A small brushed motor needs a pinion on its plain 3.17 mm shaft. It runs at up to 5,600 rpm in both directions, with 45 mN m at rated load and 157 mN m at stall.

It drives an acetal wheel with 35 teeth, module 0.5, 20° pressure angle and −0.3 profile shift, at 11.75 mm between centres. The ratio is 12:35. Measured along the shaft from its free end, the wheel's teeth lie between 0.5 and 8.5 mm, and the motor's nose begins at 11 mm. The pinion is fitted before the motor goes into the gearbox, so it must pass through an 11 mm hole. There is grease on the teeth. Yearly need: 30,000.

Twelve teeth of module 0.5 cut without shift would be undercut at the root. Avoiding that takes a shift of (17 − 12) / 17 = 0.29, so I use +0.3, which also matches the wheel's −0.3 and keeps the centre distance standard. The tips then measure 7.3 mm, well inside the 11 mm hole.

The pinion is 9 mm long and overlaps the wheel by 0.5 mm at each end, so small errors in position do not shorten the contact.

Its bore is 3.14 mm, a press fit of 0.03 mm on the shaft, with no key or set screw. Between the bore and the tooth roots 0.95 mm of metal remains.

The tooth force is only 15 N, 52 N at stall. Free-cutting brass is strong enough for that, turns and hobs quickly from bar, and runs well against acetal.

The model, in FreeCAD:

```python
"""Motor pinion."""

from math import acos, cos, degrees, pi, radians, sin, tan

import FreeCAD as App
import Part
from FreeCAD import Vector

MOTOR_PINION = (0.5, 12, 0.3)
PRESSURE_ANGLE, TOOTH_THINNING = 20, 0.05
MOTOR_PINION_W = 9
MOTOR_PINION_BORE = 3.14


def polar(radius, angle):
    return Vector(radius * cos(radians(angle)), radius * sin(radians(angle)), 0)


def tip_radius(module, teeth, shift, topping=0):
    return module * (teeth / 2 + 1 + shift - topping)


def gear_outline(module, teeth, shift, topping=0):
    """Involute teeth with rounded roots; the first tooth points along x."""
    angle, pitch = radians(PRESSURE_ANGLE), module * teeth / 2
    base, tip, root = pitch * cos(angle), tip_radius(module, teeth, shift, topping), pitch - module * (1.25 - shift)
    foot, thickness = root + module / 4, module * (pi / 2 + 2 * shift * tan(angle)) - TOOTH_THINNING

    def half(r):
        roll = acos(min(base / r, 1))
        return degrees(thickness / (2 * pitch) + tan(angle) - angle - tan(roll) + roll)

    start, step = max(base, foot), 360 / teeth
    radii = [start + (tip - start) * (k / 4) ** 1.5 for k in range(5)]
    sides = []
    for side in (-1, 1):
        edges = []
        if foot < start:
            edges.append(Part.LineSegment(polar(foot, side * half(foot)), polar(start, side * half(start))).toShape())
        flank = Part.BSplineCurve()
        flank.interpolate([polar(r, side * half(r)) for r in radii])
        edges.append(flank.toShape())
        sides.append(edges)
    tip_arc = Part.Arc(polar(tip, -half(tip)), Vector(tip, 0, 0), polar(tip, half(tip))).toShape()
    root_arc = Part.Arc(polar(foot, half(foot)), polar(root, step / 2), polar(foot, step - half(foot))).toShape()
    tooth = sides[0] + [tip_arc] + sides[1][::-1] + [root_arc]
    return Part.Face(Part.Wire([edge.rotated(Vector(0, 0, 0), Vector(0, 0, 1), k * step) for k in range(teeth) for edge in tooth]))


pinion = gear_outline(*MOTOR_PINION).extrude(Vector(0, 0, MOTOR_PINION_W))
pinion = pinion.cut(Part.makeCylinder(MOTOR_PINION_BORE / 2, MOTOR_PINION_W))

result = pinion
Part.show(result)
```
